Under each drone motor the arm tube is clamped between an upper mount, which exists, and a lower part, which is yours. This one goes on the arms without spray nozzles: 2,000 a year.

Datum: the point where the rotor's axis crosses the tube's axis; x outward, z up. The tube is 35 mm thick, comes from the hub side and ends at x = 29. The mount's rim lies at z = -9. Its outline runs from x = -45 to 38 and y = -23 to 23, with 4.5 mm corners. It has M4 threads, open downward, at (-32, ±22.5) and (24, ±22.5), and ribs that bear on the tube at x = -32 and 24.

The motor lifts the mount with up to 150 N, so your part pulls up on the tube from below. Grip must survive tube tolerance. Rain and wash water get in, and the arm is stored hanging, outer end down.

Thrust arrives between the two pairs of screws, so the tube should be held at the same two places. Ribs 3.6 mm thick at x = -32 and 24 are cut to the tube's radius. They share 150 N as 64 N and 86 N by their distances from the rotor's axis.

The part is a shallow tray with 2.6 mm walls, injection moulded in PA6-GF30 and parted at its rim. Its outline continues the mount's. Below, the sides slope in at 45 degrees, close along the tube.

The rim sits 0.3 mm below the mount's. Tightening closes that gap and squeezes the tube first. Four 12 mm bosses with 4.5 mm holes take M4 screws from below.

A 4 mm drain stands at x = 31, past the tube's end. It empties the outer bay in flight, and all but the last 2 to 3 mm when the arm hangs. It can't serve the two bays behind the ribs, which rib, tube and floor close off: without drains of their own, water stands 9 mm deep in them, from floor to rim, and a hanging arm keeps it against the ribs. So two more 4 mm drains go through the floor at y = 0, at x = -37 and x = 19, just inboard of the ribs; about 1 mm stays when the arm hangs.

CAD program (CadQuery, mm):

```python
"""Mount cover."""

import math
import cadquery as cq

DRAFT = 1
HINGE_DRAFT = 0.6
TUBE_D = 35
TUBE_PAST = 29
MOUNT_X = (-45, 38)
MOUNT_W = 23
MOUNT_RIM = -9
MOUNT_WALL = 2.6
SADDLES, MOUNT_BOLT, MOUNT_BOSS = (-32, 24), 22.5, 12     # the clamp's ribs, each between two screws, on both sides of the rotor axis
COVER_BOTTOM, COVER_SEAT, MOUNT_GAP = -21, -17, 0.3       # the screws close the gap, squeezing the tube, and come tight on their inserts
COVER_DRAINS = (-37, 19, 31)     # one for each bay, near the end that hangs lowest

MOUNT_BOLTS = [(x, s * MOUNT_BOLT) for x in SADDLES for s in (-1, 1)]
COVER_RIM = MOUNT_RIM - MOUNT_GAP


def facing_down(x, z):
    return cq.Workplane(cq.Plane(origin=(x, 0, z), xDir=(1, 0, 0), normal=(0, 0, -1)))


def facing_up(z):
    return cq.Workplane("XY", origin=(0, 0, z))


def mount_plan(inset):
    length = MOUNT_X[1] - MOUNT_X[0] - 2 * inset
    return cq.Sketch().rect(length, 2 * (MOUNT_W - inset)).vertices().fillet(4.5 - inset).reset()


def cover_body(inset):
    bevel = inset * math.sqrt(2)
    bevelled = (
        cq.Workplane("YZ", origin=(-60, 0, 0))
        .polyline([(-36 + bevel, 0), (36 - bevel, 0), (6 - bevel, -30), (bevel - 6, -30)])
        .close()
        .extrude(120)
    )
    return (
        facing_down(sum(MOUNT_X) / 2, COVER_RIM)
        .placeSketch(mount_plan(inset))
        .extrude(COVER_RIM - COVER_BOTTOM - inset, taper=DRAFT)
        .intersect(bevelled)
    )


def cover_skin():
    bosses = (
        facing_down(0, COVER_RIM)
        .pushPoints(MOUNT_BOLTS)
        .circle(MOUNT_BOSS / 2)
        .extrude(COVER_RIM - COVER_SEAT, taper=DRAFT)
    )
    recesses = (
        facing_up(COVER_BOTTOM)
        .pushPoints(MOUNT_BOLTS)
        .circle(9.8 / 2)
        .extrude(COVER_SEAT - COVER_BOTTOM, taper=DRAFT)
    )
    return cover_body(0).union(bosses).cut(recesses)


depth = COVER_RIM - COVER_BOTTOM
posts = facing_up(COVER_BOTTOM).pushPoints(MOUNT_BOLTS).circle(MOUNT_BOSS / 2).extrude(depth, taper=DRAFT)
cross_ribs = (
    facing_up(COVER_BOTTOM)
    .pushPoints([(x, 0) for x in SADDLES])
    .rect(3.6, 80)
    .extrude(depth, taper=HINGE_DRAFT)
)
room = cover_body(MOUNT_WALL).cut(posts).cut(cross_ribs)

tube = (
    cq.Workplane("YZ", origin=(MOUNT_X[0] - 1, 0, 0))
    .circle(TUBE_D / 2)
    .extrude(TUBE_PAST + 1 - (MOUNT_X[0] - 1))
)
screw_holes = facing_up(COVER_SEAT).pushPoints(MOUNT_BOLTS).circle(4.5 / 2).extrude(COVER_RIM - COVER_SEAT)
drains = facing_up(COVER_BOTTOM).pushPoints([(x, 0) for x in COVER_DRAINS]).circle(4 / 2).extrude(MOUNT_WALL)

result = cover_skin().cut(room).cut(tube).cut(screw_holes).cut(drains)
```
